Three motor cables end at the top of a linear stage and need a panel for their M12 connectors, with the sockets facing away from the stage. Take the screw axis in the end block's outer face as datum.

The panel lies on that face. Two M4 screws at (±43, 11) already run through the end block and can hold it as well. A brake, 35 mm across, stands on the axis and must stay removable. The cables come down side by side at x = −26, 0 and 26. A clamp 68 mm wide grips them 83 mm above the axis, with M4 screws at x = ±13. Each connector has a 12 mm thread and a 16 mm hexagon, and its elbow rises 15 mm behind the panel. Someone plugging in pushes with about 50 N.

The yearly need is 40. The room is dry, and the panel is in view.

A flat panel does the whole job, so it is laser cut from 3 mm 5052 sheet, with no bends.

An arch 42 mm wide lets it stand astride the 35 mm brake, with 3.5 mm free on each side. The two legs reach out to the existing end screws. Above them the panel narrows to 74 mm, enough for the 68 mm clamp.

The connectors sit in 12.2 mm holes, 39 mm above the axis. That is clear of the arch and leaves room for the elbows below the clamp. At 26 mm pitch, 7.5 mm stays free between the hexagons' corners.

A 50 N push acts 28 mm above the screws: 1.4 N m. Across the legs at the screw holes, 44 mm of 3 mm sheet, that is about 21 MPa. A push on an outer connector falls mostly on one leg, 22 mm wide there: at most 42 MPa, far below the 190 MPa or so at which 5052-H32 yields.

The clamp's two M4 holes are drilled and tapped after cutting. Three millimetres gives four threads, enough to hold cables.

The part in build123d (millimetres):

```python
"""Connector shelf. Stands astride the brake; its sockets face away from the stage.

The screw axis meets the end block's outer face at (0, 300, 29); y points away from the stage, z up the panel.
"""

from math import cos, radians, sin, tan
from typing import NamedTuple
from build123d import *

Y = Vector(0, 1, 0)
SIDES = (-1, 1)
PITCH = {2: 0.4, 2.5: 0.45, 3: 0.5, 3.5: 25.4 / 40, 4: 0.7, 5: 0.8, 8: 1, 12: 1, 20: 1}  # 3.5 is 6-40 UNF; M8, M12 and M20 are fine threads
CLEAR = {2.5: 2.9, 3: 3.4, 4: 4.5, 5: 5.5}
DRILL_POINT = 140


class Holes(NamedTuple):
    """Like holes: their mouths, the way in, and what finishes them (drill, flat, tap or ream)."""
    at: list
    way: Vector
    d: float
    depth: float
    kind: str = "drill"
    through: bool = False
    cbore: tuple = None
    csink: float = None
    floor: float = None  # depth of a tapped hole's flat floor

    @property
    def flat(self):
        return self.kind == "flat" or bool(self.floor)

    @property
    def drill_d(self):
        return self.d - {"tap": PITCH.get(self.d), "ream": 0.2}.get(self.kind, 0)

    @property
    def drill_depth(self):
        return self.floor or self.depth + (0 if self.through else {"tap": 3 * PITCH.get(self.d, 0), "ream": 1}.get(self.kind, 0))


def ring(r, count, start=0):
    return [(r * cos(radians(start + 360 * k / count)), r * sin(radians(start + 360 * k / count))) for k in range(count)]


def both_halves(half):
    """A whole outline from its right half; a corner is (x, y) or (x, y, radius)."""
    return [*half, *[(-p[0], *p[1:]) for p in half[::-1]]]


STAGE_W = 95
STAGE_L = 300  # far end
HALF_W = STAGE_W / 2
UPPER_SCREWS = [(s * 43, 40) for s in SIDES]
SHELF_T, SHELF_Z, SHELF_X, SHELF_WAIST, SHELF_ARCH, SHELF_R = 3, (33, 121), 37, (47, 58), (21, 51), 5
LANES = (-26, 0, 26)
CONNECTOR_Z = 68
CONNECTOR_HOLE = 12.2
GRIP_SCREWS = ring(LANES[2] / 2, 2)
FIXED_GRIP_Z = 112
SHELF_OUTLINE = both_halves([(*SHELF_ARCH, 2 * SHELF_R), (SHELF_ARCH[0], SHELF_Z[0], 2), (HALF_W, SHELF_Z[0], 2), (HALF_W, SHELF_WAIST[0], SHELF_R), (SHELF_X, SHELF_WAIST[1], SHELF_R), (SHELF_X, SHELF_Z[1], SHELF_R)])
SHELF_HOLES = [
    Holes([(x, STAGE_L, z) for x, z in UPPER_SCREWS], Y, CLEAR[4], SHELF_T, through=True),
    Holes([(x, STAGE_L, CONNECTOR_Z) for x in LANES], Y, CONNECTOR_HOLE, SHELF_T, through=True),  # M12 panel connectors
    Holes([(x, STAGE_L, FIXED_GRIP_Z) for x, _ in GRIP_SCREWS], Y, 4, SHELF_T, "tap", True)]


def outline(corners):
    """A sketch from corners, rounded where they have a radius."""
    with BuildSketch(mode=Mode.PRIVATE) as sketch:
        Polygon(*[c[:2] for c in corners], align=None)
        for x, y, r in [c for c in corners if len(c) > 2]:
            fillet(sketch.vertices().sort_by_distance((x, y, 0))[0], r)
    return sketch.sketch


def along_y(sketch, y0, y1, mode=Mode.ADD):
    extrude(Plane.XZ.offset(-y0) * sketch, y1 - y0, dir=Y, mode=mode)


def turned(profile, mode=Mode.ADD):
    """Revolves (diameter, z) corners about z."""
    revolve(Plane.XZ * outline([(d / 2, z) for d, z in profile]), Axis.Z, mode=mode)


def drill(sets):
    for h in sets:
        mouth = [(h.cbore[0], 0), h.cbore, (h.d, h.cbore[1])] if h.cbore else [(h.csink, 0), (h.d, (h.csink - h.d) / 2)] if h.csink else [(h.d, 0)]
        pilot = [(h.drill_d, h.depth), (h.drill_d, h.drill_depth)] if h.drill_depth > h.depth else []
        tip = 0 if h.through or h.flat else h.drill_d / 2 / tan(radians(DRILL_POINT / 2))
        with BuildPart(mode=Mode.PRIVATE) as hole:
            turned([(0, 0), *mouth, (h.d, h.depth), *pilot, (0, h.drill_depth + tip)])
        with Locations(*[Plane(p, z_dir=h.way).location for p in h.at]):
            add(hole.part, mode=Mode.SUBTRACT)


with BuildPart() as p:
    along_y(outline(SHELF_OUTLINE), STAGE_L, STAGE_L + SHELF_T)
    drill(SHELF_HOLES)

result = p.part
```
